In a stacker's mast each lift chain runs over a pulley beside a steel crosshead. The pulley needs a fixed axle that stands out from the crosshead's side face, which is the datum here.

- Seat in the crosshead: a 25 mm hole, 12 deep.
- Bearing: double-row 3205, 25 × 52 × 20.6 mm, its middle 20 mm from the face. It is held by a 1.2 mm circlip for a 25 mm shaft.
- Pulley: 30 mm wide about the same middle, turning freely.
- A 3 mm chain keeper is fixed over the outer end with one M8 × 16 screw and must clear the pulley.
- Load: both strands of the chain pull down, 11 kN together, at the bearing's middle; 22 kN should the other chain fail.

The axle doesn't turn. 800 are needed a year.

The stub is a short cantilever that is loaded every time the truck lifts. I turn it from S355 and weld it into the crosshead; this steel welds well, which C45 would not.

A 24.9 mm spigot, 9 mm long, finds the hole. A 32 mm collar then bears on the face and gives the weld its edge. At 9.7 mm long, the collar also puts the bearing's middle at 20 mm.

If the spigot took all the bending at the face, it would see 11,000 × 20 / 1,516 = 145 MPa. At the collar's outer end the 25 mm journal sees 74 MPa. With one chain broken both double, to 290 MPa at most, still below yield.

The circlip's groove, 23.9 mm in diameter and 1.3 wide, starts where the bearing ends, outside the loaded length. The stub ends at 37 mm, so the keeper passes the pulley's side by 2 mm. The M8 thread is 16 mm deep for the 13 mm of screw that reach it.

The model, in CadQuery:

```python
"""Pulley stub."""

import math
import cadquery as cq

PITCH = {3: 0.5, 4: 0.7, 5: 0.8, 6: 1, 8: 1.25, 10: 1.5, 12: 1.75, 16: 2, 20: 2.5}  # ISO 261, coarse
SPIGOT_D = 25
PULLEY_COLLAR = 9.7
PULLEY_BEARING, PULLEY_STUB_L = 20.6, 37  # width of a 3205


def tan(degrees):
    return math.tan(math.radians(degrees))


def revolved(*corners):
    """A section of (radius, z) corners, revolved about Z."""
    return cq.Workplane("XZ").polyline(corners).close().revolve(360, (0, 0, 0), (0, 1, 0))


def tapped(d, depth, z):
    """Blind threads, drilled two pitches deeper than they are tapped."""
    pitch = PITCH[d]
    drill = (d - pitch) / 2
    bottom = z - depth - 2 * pitch
    return revolved(
        (0, z),
        (d / 2, z),
        (d / 2, z - depth),
        (drill, z - depth),
        (drill, bottom),
        (0, bottom - drill / tan(59)),
    )


def stub_foot(collar_d, collar):
    """A stub's section from its spigot, which is welded in, to its collar."""
    spigot = SPIGOT_D / 2 - 0.05
    return (0, -9), (spigot - 1, -9), (spigot, -8), (spigot, 0), (collar_d / 2, 0), (collar_d / 2, collar)


r, groove, seat, end = 25 / 2, 23.9 / 2, PULLEY_COLLAR + PULLEY_BEARING, PULLEY_STUB_L
part = revolved(
    *stub_foot(32, PULLEY_COLLAR),
    (r, PULLEY_COLLAR),
    (r, seat),
    (groove, seat),
    (groove, seat + 1.3),
    (r, seat + 1.3),
    (r, end - 0.7),
    (r - 0.7, end),
    (0, end),
)

result = part.cut(tapped(8, 16, end))
```
